The rim of an enamelled kettle needs a bright edging that also serves as the lid's seat and as the ledge under which the lid's catch holds. The rim is 124.4 mm across over its enamel and 1.3 mm thick, and the collar below it leans inward by 5° for 7.5 mm; enamel mustn't be heated or struck. The lid's skirt, 118.6 mm across, has to pass through, and its four sprung corners of 1.5 mm wire reach a radius of 60 mm, centred 3.7 mm below the steel rim. The edging works in steam at 100 °C and must stay on as the lid is pulled off, which takes some 10 N upwards at the ledge; 30,000 are needed a year.

The edging must grip a finished rim without heat, so I make it a channel of soft 0.4 mm stainless 304, drawn as a ring, polished, and rolled on in place. It slips over with 0.3 mm of room outside the enamel.

The top is a half-round bead of 1.63 mm outside radius, which gives the lid a smooth seat. The outer leg runs straight for 2.8 mm, then turns in by 65°. The collar is narrower there than at the rim, so the tucked edge can't ride up.

The inner leg is shorter, 1.8 mm, and its edge is tucked towards the wall by 55°. That leaves a rounded underside for the wire corners. The bore is 119.2 mm, which clears the skirt by 0.3 mm a side and gives the corners 0.35 mm to hold by. With the outer leg's tuck of 65°, the inner edge would stand 0.12 mm deep in the wall's enamel, which is only 0.18 mm thick and would chip. The 55° leaves 0.07 mm of room and the same ledge for the corners.

The part in FreeCAD (millimetres):

```python
"""Body trim, as rolled on; z = 0 is the curl's centre, 0.6 mm below the steel rim."""

import math

import FreeCAD as App
import Part
from FreeCAD import Vector

shell_t = 0.9
collar_r = 62
enamel, trim_play = 0.18, 0.3  # the coat; the room a side over it as a trim slips on
trim_t = 0.4
trim_outside = (2.8, 65)  # a leg of the body trim: its straight, and the degrees that it is tucked in to the collar
trim_inside = (1.8, 55)  # tucked less, so that its edge stays 0.07 off the wall's enamel
bead_r = shell_t + enamel + trim_play / 2 + trim_t  # the body trim's curl: the lid's seat on top, its catch below
mouth_r = collar_r + enamel + trim_play + trim_t - 2 * bead_r


def curl_point(r, angle, drop=0):
    """A point of the section, about the curl's centre or a place straight below it."""
    a = math.radians(angle)
    return Vector(mouth_r + bead_r + r * math.cos(a), 0, r * math.sin(a) - drop)


inner_r = bead_r - trim_t
land_out, tuck_out = trim_outside
land_in, tuck_in = trim_inside

section = [
    # the outer face of the sheet, from the outside leg over the curl to the inside leg
    Part.Arc(
        curl_point(bead_r, -tuck_out, land_out),
        curl_point(bead_r, -tuck_out / 2, land_out),
        curl_point(bead_r, 0, land_out),
    ),
    Part.LineSegment(curl_point(bead_r, 0, land_out), curl_point(bead_r, 0)),
    Part.Arc(curl_point(bead_r, 0), curl_point(bead_r, 90), curl_point(bead_r, 180)),
    Part.LineSegment(curl_point(bead_r, 180), curl_point(bead_r, 180, land_in)),
    Part.Arc(
        curl_point(bead_r, 180, land_in),
        curl_point(bead_r, 180 + tuck_in / 2, land_in),
        curl_point(bead_r, 180 + tuck_in, land_in),
    ),
    # and back along its inner face
    Part.LineSegment(curl_point(bead_r, 180 + tuck_in, land_in), curl_point(inner_r, 180 + tuck_in, land_in)),
    Part.Arc(
        curl_point(inner_r, 180 + tuck_in, land_in),
        curl_point(inner_r, 180 + tuck_in / 2, land_in),
        curl_point(inner_r, 180, land_in),
    ),
    Part.LineSegment(curl_point(inner_r, 180, land_in), curl_point(inner_r, 180)),
    Part.Arc(curl_point(inner_r, 180), curl_point(inner_r, 90), curl_point(inner_r, 0)),
    Part.LineSegment(curl_point(inner_r, 0), curl_point(inner_r, 0, land_out)),
    Part.Arc(
        curl_point(inner_r, 0, land_out),
        curl_point(inner_r, -tuck_out / 2, land_out),
        curl_point(inner_r, -tuck_out, land_out),
    ),
    Part.LineSegment(curl_point(inner_r, -tuck_out, land_out), curl_point(bead_r, -tuck_out, land_out)),
]

profile = Part.Face(Part.Wire([curve.toShape() for curve in section]))
result = profile.revolve(Vector(0, 0, 0), Vector(0, 0, 1), 360)
Part.show(result)
```
